On each side of a floor grinder a 34 kg weight swings between two end positions and comes to rest on a rubber buffer. We need the support for that buffer; four per machine, 1,200 a year.

The support stands out from the outer face of a 15 mm steel side plate, which may be cut to suit. The buffer's axis is 45 mm from that face. The buffer is 50 mm across at its foot and has an M10 stud 28 mm long. Fitters screw it in or out until the weight's lock holes line up, with its foot about 10 mm off the support, then lock it with a nut 8.4 mm high. The resting weight presses with up to 570 N along the stud. Crews let it drop, so allow five times that.

A dropped weight gives 5 × 570 = 2,850 N at 45 mm from the plate, or 128 N m at the root. A flat shelf 70 mm wide and 15 mm thick has a section modulus of 2,625 mm³, so the stress is 49 MPa: comfortable for welded S235.

The thickness also makes the thread. M10 is tapped right through, and with the foot 10 mm up the stud still reaches 18 mm down, so all 15 mm are engaged. The buffer can be set by turning it, with no loose nut underneath.

The shelf ends 25 mm beyond the axis, level with the buffer's edge, and its outer corners have a 20 mm radius. A tab, 40 mm wide and 14 mm long, goes into a slot in the side plate. It sets place and angle for welding without a jig. Laser cutting gives the whole outline.

The model, in CadQuery:

```python
"""Buffer shelf.

The origin is on the buffer's axis, at the shelf's underside. x points away from the side plate, whose outer face is at x = -45, and z points along the stud toward the buffer.
INNER_X, OUTER_X and BUFFER_X are distances from the machine's middle to the plate's inner face, its outer face and the buffer's axis."""

import cadquery as cq

INNER_X = 198
SIDE_T = 15
OUTER_X = INNER_X + SIDE_T
BUFFER_X = 258
SHELF_W = 70
SHELF_TAB = 40

root = OUTER_X - BUFFER_X
tab = cq.Workplane("XY", origin=(root, 0, 0)).box(
    2 * (SIDE_T - 1), SHELF_TAB, SIDE_T, centered=(True, True, False)
)
shelf = (
    cq.Workplane("XY", origin=(root, 0, 0))
    .box(25 - root, SHELF_W, SIDE_T, centered=(False, True, False))
    .edges("|Z and >X")
    .fillet(20)
    .union(tab)
    .faces("<Z")
    .workplane(origin=(0, 0, 0))
    .hole(10)
)

result = shelf
```
